A prosthetic thumb bends because a worm inside it walks round a fixed wheel. This is the frame that holds the worm and turns on the thumb's axle. Datum: that axle, z toward the tip, pad toward +y, mm.

- Axle: 3 mm, in a fixed arm 7.8 wide and 5 in radius.
- Wheel: fixed to the arm, 13.05 tip radius, 7.6 wide. The frame turns 62° round it.
- Worm: axis at y −16.5 along z, 10.6 across. Nose bush 5 outside, flange 6.5 × 1 at z −2.9 to −3.9. Thrust bearing 12 outside, on the cap's inner end, z 7.7 to 12.2. Bearing cap M13 × 0.75, pilot 13.2, flange 14.6, seated at z 18; a 12 mm motor beyond.
- 2 mm stop pin at y 0.3, z 6.5.
- Plastic thumb shell: slides on from the tip, held by M2.5 screws from both sides at y −7.7, z 15.6.
- Load: 250 N on the pad at z 75; 1.6 kN along the worm.
- 150 a year.

The 250 N push becomes 19 N m at the axle, and the worm answers it with 1.6 kN. One block of 7075 carries both, so that the 16.5 mm centres don't open under load. It is milled from both sides, slotted from the pad's side, and bored from the motor's end in one line.

Two round cheeks, 16 mm over all, leave an 8 mm fork for the fixed arm. A deeper slot in the same line opens the worm's room to the wheel. The barrel round the worm is 16 mm wide, with 1.4 mm of wall beside the cap's pilot, and 1.1 mm at the two corners where it steps in to the 12.4 mm flanks.

The plastic shell brings the push in from far out, so it needs a long hold. A spine 3.5 mm thick and 12.4 mm wide runs 8 mm past the cap's seat, up to z 26. It clears the cap's flange by 0.2 mm. The shell's screws thread into the foot of the spine, where no bearing is disturbed.

CAD program (CadQuery, mm):

```python
"""Thumb frame, about its axle, z toward the tip. The heights of bush, worm room and cap (NOSE_..., WORM_ROOM_Z, CAP_...) count the other way, toward the nose bush."""

import math
import cadquery as cq

MODULE = 0.8
WORM_PITCH_D = 9
NOSE_BUSH, NOSE_BUSH_Z, REAMER_ROOM = (3, 5, 3.5), 2.9, 0.55  # bore, outside, width
NOSE_FLANGE, NOSE_SEAT_Z = (6.5, 1), 6.7  # the flange takes the thrust at the open stop
WORM_ROOM_D, WORM_ROOM_Z, WINDOW_FLOOR = 11, 0, 3.7
CAP_THREAD, CAP_PITCH, CAP_TAPPED_Z, CAP_Z = 13, 0.75, -10.5, -18
CAP_PILOT = (13.2, 1)
THUMB_TEETH = 30
HUB_R = 5
THUMB_SECTOR = (12.5, 21.5)
THUMB_CENTRES = (MODULE * THUMB_TEETH + WORM_PITCH_D) / 2
BARREL_W, BARREL_FRONT = 16, 4.5
STOP_R, OVERRUN = 6.5, 2  # the sector's end meets a pin so many degrees past open
PIN_D = 3
PIN_HEAD_D = 4.5
DOWEL_D = 2
KNUCKLE_W = 16
HOUSING_W = 12.4
FORK_GAP = 8
EAR_EDGE_R = 1.5
THUMB_TILT = 38
THUMB_RANGE = (-46, 14)
THUMB_SLOTS = ((FORK_GAP, -12, 13.4, -9, 2.2), (FORK_GAP, -12, 11, WINDOW_FLOOR - THUMB_CENTRES, 2.2))
SHELL_SCREW = (-7.7, 15.6)
SPINE_Y = (-9, -5.5)
SPINE_Z = 26


def polar(radius, angle):
    return radius * math.cos(math.radians(angle)), radius * math.sin(math.radians(angle))


THUMB_STOP = polar(STOP_R, THUMB_SECTOR[0] * 360 / THUMB_TEETH - THUMB_TILT - THUMB_RANGE[1] - OVERRUN - math.degrees(math.asin(DOWEL_D / 2 / STOP_R)))


def round_edge(body, y, z, radius):
    """Rounds the edge along x that is nearest to (y, z)."""
    return body.edges("|X").edges(cq.selectors.NearestToPointSelector((0, y, z))).fillet(radius)


def worm_bore(body):
    """The cap's pilot and thread, rooms for thrust bearing and worm, and the bush's seat, from the housing's end face."""
    seat = NOSE_SEAT_Z - CAP_Z
    steps = [(CAP_PILOT[0], CAP_PILOT[1] + 0.3), (CAP_THREAD, CAP_TAPPED_Z - CAP_Z), (CAP_THREAD - CAP_PITCH, WORM_ROOM_Z - CAP_Z),
             (WORM_ROOM_D, NOSE_BUSH_Z + NOSE_FLANGE[1] - CAP_Z), (NOSE_BUSH[1], seat), (NOSE_BUSH[1] - 0.2, seat + REAMER_ROOM)]
    for d, depth in steps:
        body = body.cut(cq.Workplane("XY", origin=(0, -THUMB_CENTRES, -CAP_Z)).circle(d / 2).extrude(-depth))
    return body


def barrel_outline():
    """A housing seen along its worm: flat flanks, and a wider barrel with a round back toward -y."""
    flank, barrel, step = HOUSING_W / 2, BARREL_W / 2, BARREL_FRONT - THUMB_CENTRES
    radius = barrel - 0.02
    rear = -THUMB_CENTRES - barrel
    return (
        cq.Workplane("XY", origin=(0, 0, -30))
        .moveTo(-flank, 30 - THUMB_CENTRES)
        .lineTo(-flank, step)
        .lineTo(-barrel, step)
        .lineTo(-barrel, rear + radius)
        .tangentArcPoint((radius - barrel, rear), relative=False)
        .lineTo(barrel - radius, rear)
        .tangentArcPoint((barrel, rear + radius), relative=False)
        .lineTo(barrel, step)
        .lineTo(flank, step)
        .lineTo(flank, 30 - THUMB_CENTRES)
        .close()
    )


def slot(width, z0, z1, floor, radius, depth):
    """A slot milled along y, from its floor outward by a depth."""
    return (
        cq.Workplane("XY")
        .box(width, depth, z1 - z0, centered=(True, False, True))
        .edges("|Y")
        .fillet(radius)
        .translate((0, floor, (z0 + z1) / 2))
    )


back, end, (inner, front) = 0.02 - THUMB_CENTRES - BARREL_W / 2, -8, SPINE_Y
side = [(0, -4, 0), (-11, end, 3), (back, end, 6.5), (back, -CAP_Z, 0), (inner, -CAP_Z, 0), (inner, SPINE_Z, 0.6),
        (front, SPINE_Z, 1), (front, 8.6, 3.2), (2.6, 8.6, 2.2), (2.6, 0, 0)]  # y, z, radius

frame = (
    cq.Workplane("YZ", origin=(-KNUCKLE_W / 2, 0, 0))
    .polyline([(y, z) for y, z, _ in side])
    .close()
    .extrude(KNUCKLE_W)
)
for y, z, radius in side:
    if radius:
        frame = round_edge(frame, y, z, radius)

# a cutter's radius in the inside corners beside the hub, whose seam lies toward +z, within the frame
hub = cq.Workplane("ZY", origin=(KNUCKLE_W / 2, 0, 0)).circle(HUB_R).extrude(KNUCKLE_W)
frame = frame.union(hub)
for y, z in ((-1.8, -4.7), (2.6, 4.3)):
    frame = round_edge(frame, y, z, 3.2)

frame = frame.intersect(barrel_outline().extrude(60))

# the two round cheeks of the knuckle
frame = frame.union(hub.edges("%CIRCLE").fillet(EAR_EDGE_R))

for size in THUMB_SLOTS:
    frame = frame.cut(slot(*size, 18))
frame = worm_bore(frame)

# a fitted hole across the fork, countersunk for the pin's head
frame = (
    frame.copyWorkplane(cq.Workplane("ZY", origin=(-KNUCKLE_W / 2, 0, 0)))
    .pushPoints([(0, 0)])
    .cskHole(PIN_D, PIN_HEAD_D, 90)
)
frame = (
    frame.copyWorkplane(cq.Workplane("YZ", origin=(HOUSING_W / 2, 0, 0)))
    .pushPoints([THUMB_STOP])
    .hole(DOWEL_D)
    .pushPoints([SHELL_SCREW])
    .hole(2.5)
)

result = frame
```
